We need the uprights that carry a laboratory furnace above its wheeled base. Datum is the top of the base rails, which are 30 mm square steel tube. The furnace rests on two bearers of the same tube, whose undersides lie 125 mm higher. One upright stands under each bearer end, flush with it. At the left end the rail's centre lies 5 mm further out than the upright's. The floor sheet leaves a 42 mm square opening round each one, which at the left end runs out through the sheet's outer edge.

Allow 800 N down on any upright, and 200 N sideways at its top when someone shoves the machine. The frame is permanent and lives in a dry laboratory. Four go into each machine, 160 a year.

This is a short column with a light load, so the simplest section that joins well to its neighbours will do. I take 30 × 30 × 2 square tube in S235. It lies flush with the bearer's sides and end, and it welds to rail and bearer without a change of material. In the 42 mm floor opening it leaves 6 mm to the sheet.

The section has about 217 mm², so 800 N gives under 4 MPa. The sideways 200 N over 125 mm makes 25 N m, or about 13 MPa. A thinner wall would carry this too, but 2 mm is easy to weld.

Each post is sawn square to 125 mm, with no holes or end plates. At the left end it overhangs the rail by 5 mm inward, so its inner wall stands 3 mm clear of the rail and only the other three walls are welded there. With welds as thick as the wall, that foot is a channel of 30 × 22 × 2 mm. Both loads together give it about 73 MPa, under a third of S235's yield of 235 MPa, so the overhang is allowed. It is powder-coated with the finished frame.

CAD program (build123d, mm):

```python
"""Base post. It lies along x, with its middle at x = 0 and one side on z = 0; the end at x = -62.5 stands on the rail."""

from build123d import *

RAIL, RAIL_WALL = 30, 2
POST_H = 125
CUT = Mode.SUBTRACT


def outline(points, plane=Plane.XY):
    """A closed outline; a third number rounds that corner."""
    if sum(a[0] * b[1] - b[0] * a[1] for a, b in zip(points, points[1:] + points[:1])) < 0:
        points = points[::-1]
    with BuildSketch(plane) as sketch:
        Polygon(*[p[:2] for p in points], align=None)
        for u, v, radius in (p for p in points if len(p) > 2):
            fillet(sketch.vertices().sort_by_distance((u, v, 0))[0], radius)
    return sketch.sketch


def circles(points, d, plane=Plane.XY):
    with BuildSketch(plane) as sketch:
        with Locations(*points):
            Circle(d / 2)
    return sketch.sketch


def level(z):
    return Plane.XY.offset(z)


def pierce(sketch, reach=4):
    """Cuts a sketch out, so far to either side of its plane."""
    extrude(sketch, amount=reach, both=True, mode=CUT)


length = POST_H
w = RAIL
h = RAIL
t = RAIL_WALL
mitred = False
top = ()
bottom = ()

with BuildPart() as piece:
    with BuildSketch(Plane.YZ):
        with Locations((0, h / 2)):
            RectangleRounded(w, h, 1.5 * t)
            RectangleRounded(w - 2 * t, h - 2 * t, 0.5 * t, mode=CUT)
    extrude(amount=length / 2, both=True)
    for end in (-1, 1) if mitred else ():
        pierce(outline([(end * length / 2, -w / 2), (end * length / 2, w / 2), (end * (length / 2 - w), w / 2)]), h)
    for z, holes in ((h, top), (0, bottom)):
        for xs, d in holes:
            pierce(circles([(x, 0) for x in xs], d, level(z)), 2 * t)

result = piece.part
```
